- Top bar of a carriage that grips a rail by its edges. It takes the reaction of the sprung upper rollers.
- Datum: x from the carriage's middle, y from the base plate's inner face, positive toward the shell.
- It lies on the 10 mm thick base plate (y -10 to 0), held by M4 screws at x -64, -35 and 30, y -4.5. The carriage body runs from x -92 to 74.
- An M8 hand screw runs in it at (0, 19) and pushes it up with 285 N. The screw's 32 mm knob lands on its top.
- Two 8 mm guide posts hang from it at (-50, 20) and (50, 20), each held by an M4 screw from above. They must stay parallel, and carry 220 N toward the shell, 32 mm below the bar.
- An M4 thumb screw at (-27, 15) limits the opening.
- The shell's face is at y 41.5.
- 300 a year.

The clamp screw pushes up 19 mm inside the base plate, so the bar tries to lever off its screws. The posts' side load tips it the same way. It pivots on the plate's outer edge: (285 x 29 + 220 x 32) / 5.5 = 2,800 N in all. It doesn't spread evenly over the three M4 screws, but one alone would hold it.

A flat 6061 bar, 166 x 40 x 10 mm, does the job. It spans the body's full width and ends 11.5 mm short of the shell. The 10 mm thickness gives the M8 screw eight turns of thread, cut straight into the bar.

The guide posts sit in 8 mm seats, 3 mm deep, milled in the underside. The seats place the posts, and the countersunk screws pull them home and keep them upright. With 110 N on each post, 35 mm below its seat's floor, and a foot of 3.6 mm radius to tip on, that takes 110 x 35 / 3.6 = 1,070 N in each screw, about half of what an M4 is tightened to. The screws' heads lie flush with the top. Everything is drilled and milled from two faces.

The part in build123d (millimetres):

```python
"""Clamp bar."""

from build123d import *

Z = Vector(0, 0, 1)
DOWN = Align.CENTER, Align.CENTER, Align.MAX
CLEARANCE = {2: 2.4, 2.5: 2.9, 3: 3.4, 4: 4.5, 5: 5.5}
LEAD_IN = 0.4  # chamfer of the posts' seats
LEFT = -92
RIGHT = 74
TOP = 84
BASE_T = 10
BAR_T, BAR_Y = 10, 30
BAR_Z = TOP - BAR_T
CLAMP_Y = 19
CLAMP_M = 8
GUIDE_X = 50
GUIDE_Y = 20
GUIDE_D = 8
GUIDE_PILOT = 3
CLAMP_STOP_AT = -27, 15
BAR_SCREWS = [(x, -4.5, TOP) for x in (-64, -35, 30)]
GUIDE_SCREWS = [(x, GUIDE_Y, TOP) for x in (-GUIDE_X, GUIDE_X)]


def seats(points, way, under=0):
    """A place at each point, or so far under it, with z pointing out of the face."""
    return [Plane(Vector(p) - way * under, z_dir=way).location for p in points]


def bore(points, way, d, depth, under=0, lead=0):
    with Locations(*seats(points, way, under)):
        Cylinder(d / 2, depth, align=DOWN, mode=Mode.SUBTRACT)
        if lead:
            Cone(d / 2, d / 2 + lead, lead, align=DOWN, mode=Mode.SUBTRACT)


def countersunk(points, way, m, depth):
    bore(points, way, CLEARANCE[m], depth, lead=1.12 * m - CLEARANCE[m] / 2)


def box(xs, ys, zs, mode=Mode.ADD):
    with Locations((sum(xs) / 2, sum(ys) / 2, sum(zs) / 2)):
        Box(abs(xs[1] - xs[0]), abs(ys[1] - ys[0]), abs(zs[1] - zs[0]), mode=mode)


with BuildPart() as bar:
    box((LEFT, RIGHT), (-BASE_T, BAR_Y), (BAR_Z, TOP))
    countersunk(BAR_SCREWS + GUIDE_SCREWS, Z, 4, BAR_T)
    bore([(x, y, BAR_Z) for x, y, _ in GUIDE_SCREWS], -Z, GUIDE_D, GUIDE_PILOT, lead=LEAD_IN)
    bore([(0, CLAMP_Y, TOP)], Z, CLAMP_M, BAR_T)
    bore([(*CLAMP_STOP_AT, TOP)], Z, 4, BAR_T)

result = bar.part
```
